A test vehicle's drive units hang from two lengthwise rails, which also carry its nose. Each fits in an 802 mm gap between two cross members that have M5 clearance holes on the rail's axis. From its front end, two 20 mm wide members butt against the inboard face at 147 and 232 mm, and a short tie of the same width against the outboard face at 212 mm; all three have an M5 thread in their end. The drive's side plate lies on the outboard face from 262 to 782 mm, with six M5 screws from 287 mm on at 94 mm pitch. Floor and nose plates are screwed on top with M5. At worst a nose castor pushes up with 143 N and pulls forward with 447 N, 280 mm ahead of the front end and 290 mm below the rails' middle, shared by both rails. Four rails are needed a year.

The rail works as a cantilever ahead of the side plate: 143 N x 542 mm + 447 N x 290 mm, halved between two rails, is 104 N m. A 20 x 20 slotted profile in 6063-T6 has a section modulus of about 700 mm³, which gives 148 MPa, about 0.9 of its yield.

Its slots take all the side plate's and top plates' screws with slot nuts, so the saw and a few drilled holes finish the part. Both ends are tapped M5, 14 mm deep.

Three crossing holes of 5.5 mm hold the butting members. Those at 147 and 232 mm are counterbored from the outboard face, and the one at 212 mm from the inboard face, each on the side away from its member. All lie at mid-height, where bending from the castor stresses the bar least. The counterbores are 9 mm wide and 6 mm deep, so the heads rest on the core and stay below the faces.

CAD program (CadQuery, mm):

```python
"""Inner rail, stood on its front end at z = 0, with its outboard face toward +x. NOSE and the names in _X are places along the vehicle, from its middle axle."""

import cadquery as cq

PROFILE = 20
PROFILE_CORNER = 1.5
SLOT = 6.2
LIP = 1.6
CAVITY = 11.2  # width of the groove under its lips
CORE = 8  # square core between the grooves' floors
WEB = 1  # the groove's flank lies this far from the diagonal, along a side
PORT = 4.2  # core hole, tapping size of M5
PORT_THREAD = 14
SINKS = {3: 6, 4: 8, 5: 9}  # counterbores for cap screws
SINK_D = SINKS[5]
CLEAR = {3: 3.4, 4: 4.5, 5: 5.5, 6: 6.6}
NOSE = -542
FRONT_X = NOSE + PROFILE / 2
DRIVE_CROSS_X = (FRONT_X, 290)  # the inner rails run between these two members
MAST_CROSS_X = (-375, -290)
RAIL_TIE_X = -310
INNER_X, INNER_L = NOSE + PROFILE, DRIVE_CROSS_X[1] - FRONT_X - PROFILE

face, floor, under = PROFILE / 2, CORE / 2, PROFILE / 2 - LIP
flank = [(floor, floor - WEB), (CAVITY / 2 + WEB, CAVITY / 2), (under, CAVITY / 2), (under, SLOT / 2), (face, SLOT / 2)]
groove = (
    cq.Workplane("XY")
    .polyline(flank + [(x, -y) for x, y in reversed(flank)])
    .close()
    .extrude(INNER_L)
)

INNER_SINKS, INNER_BACK_SINKS = [(0, x - INNER_X) for x in MAST_CROSS_X], [(0, RAIL_TIE_X - INNER_X)]

bar = (
    cq.Workplane("XY")
    .rect(PROFILE, PROFILE)
    .extrude(INNER_L)
    .edges("|Z")
    .fillet(PROFILE_CORNER)
)
for turn in (0, 90, 180, 270):
    bar = bar.cut(groove.rotate((0, 0, 0), (0, 0, 1), turn))

bar = bar.cut(cq.Workplane("XY").circle(PORT / 2).extrude(INNER_L))
for end in ("<Z", ">Z"):
    bar = bar.faces(end).workplane(origin=(0, 0, 0)).hole(5, PORT_THREAD)

for way, places in ((1, INNER_SINKS), (-1, INNER_BACK_SINKS)):
    side = cq.Plane(origin=(way * PROFILE / 2, 0, 0), xDir=(0, way, 0), normal=(way, 0, 0))
    bar = (
        bar.copyWorkplane(cq.Workplane(side))
        .pushPoints(places)
        .cboreHole(CLEAR[5], SINK_D, (PROFILE - CORE) / 2, PROFILE)
    )

result = bar
```
